Behind the rear bearing of a servo motor, a glass code disc turns with the shaft and is read by a fixed sensor. Design what carries it. The shaft ends in a tail 7.98 mm across and 7.5 mm long, behind a 14 mm shoulder, with an M3 thread in its end. A slot 2.1 mm wide, open at the end, runs forward to 2.45 mm behind the shoulder, where it is rounded; its floor is 2.8 mm from the axis. The disc is 26 mm across and 1 mm thick, with an 11.6 mm bore. Its front face belongs 9.6 mm behind the shoulder, within 0.05 mm, and it must be nudged true within 0.005 mm before it is fixed. Speeds reach 5000 rpm, with hard reversals, at about 100 °C. 20,000 a year.

Everything here is round and has to run true, so I turn it from 6061 bar and finish the disc's seat in a collet, true to the bore. The 8 mm bore slips on the tail and is 8 mm deep, so the front end meets the shoulder before the tail bottoms. An M3 screw through the end clamps it there, and the height of the disc depends on one length.

A flange 20 mm across and 1.5 mm thick gives the glass a broad bonding face. The pilot inside the disc is only 11.4 mm. That leaves 0.1 mm a side, which is the room for centring the disc under a camera; a close fit would lock in the error of both bores.

Friction under one small screw shouldn't decide the angle. A cross hole of 1.98 mm, 4 mm from the front end, holds a pressed 2 mm pin that stands in the shaft's slot. The slot is 0.1 mm wider than the pin, so the pin alone keeps the angle only to within 1° either way; inside that, the tightened screw still has to hold it.

CAD program (build123d, mm):

```python
"""Encoder hub."""

from build123d import *

REAR_BEARING, REAR_BEARING_AT = (15, 35, 11, 21.4), 123.7
REAR_BEARING_END = REAR_BEARING_AT + REAR_BEARING[2]
WAVE_ROOM = 2.3
WEB_T = 3
WELL_AT = REAR_BEARING_END + WAVE_ROOM + WEB_T
TAIL_D = 8
PRESS = 0.02
TAIL_AT = 141
HUB_PIN_AT = 145
HUB_PIN_D = 2
CARRIER_H = 14
ENCODER_PCB_AT = WELL_AT + CARRIER_H
SENSOR_H, SENSOR_GAP = 0.9, 1.5  # the sensor reads from 1 to 2; the parts scatter by 0.3, and heat adds 0.1
CODE_T = 1
CODE_BORE = 11.6
CODE_PLAY = 0.1
CODE_AT = ENCODER_PCB_AT - SENSOR_H - SENSOR_GAP - CODE_T
HUB_D, HUB_FLANGE_D, HUB_FLANGE_T, HUB_BORE_L = 14, 20, 1.5, 8
HUB_L = CODE_AT + CODE_T - TAIL_AT
M3_HOLE = 3.4


def outline(corners, plane=Plane.XY):
    """A sketch through corners (x, y) or (x, y, radius)."""
    area = sum(a[0] * b[1] - b[0] * a[1] for a, b in zip(corners, [*corners[1:], corners[0]]))
    with BuildSketch(plane) as sketch:
        Polygon(*[c[:2] for c in (corners if area > 0 else corners[::-1])], align=None)
        for x, y, radius in (c for c in corners if len(c) > 2):
            fillet(sketch.vertices().sort_by_distance((x, y, 0))[0], radius)
    return sketch.sketch


def section(corners):
    """Half a section (radius, z), to be revolved about z."""
    return outline(corners, Plane.XZ)


HUB_SEAT = CODE_AT - TAIL_AT
HUB_PILOT = CODE_BORE / 2 - CODE_PLAY
HUB_OUTSIDE = [(HUB_D / 2 - 0.3, 0), (HUB_D / 2, 0.3), (HUB_D / 2, HUB_SEAT - HUB_FLANGE_T), (HUB_FLANGE_D / 2, HUB_SEAT - HUB_FLANGE_T), (HUB_FLANGE_D / 2, HUB_SEAT),
               (HUB_PILOT, HUB_SEAT), (HUB_PILOT, HUB_L - 0.3), (HUB_PILOT - 0.3, HUB_L)]

with BuildPart() as hub:
    revolve(section([*HUB_OUTSIDE, (M3_HOLE / 2, HUB_L), (M3_HOLE / 2, HUB_BORE_L), (TAIL_D / 2, HUB_BORE_L), (TAIL_D / 2, 0.3), (TAIL_D / 2 + 0.3, 0)]), Axis.Z)
    with Locations(Plane((0, HUB_D / 2, HUB_PIN_AT - TAIL_AT), z_dir=(0, 1, 0))):
        Hole((HUB_PIN_D - PRESS) / 2, depth=HUB_D / 2)

result = hub.part
```
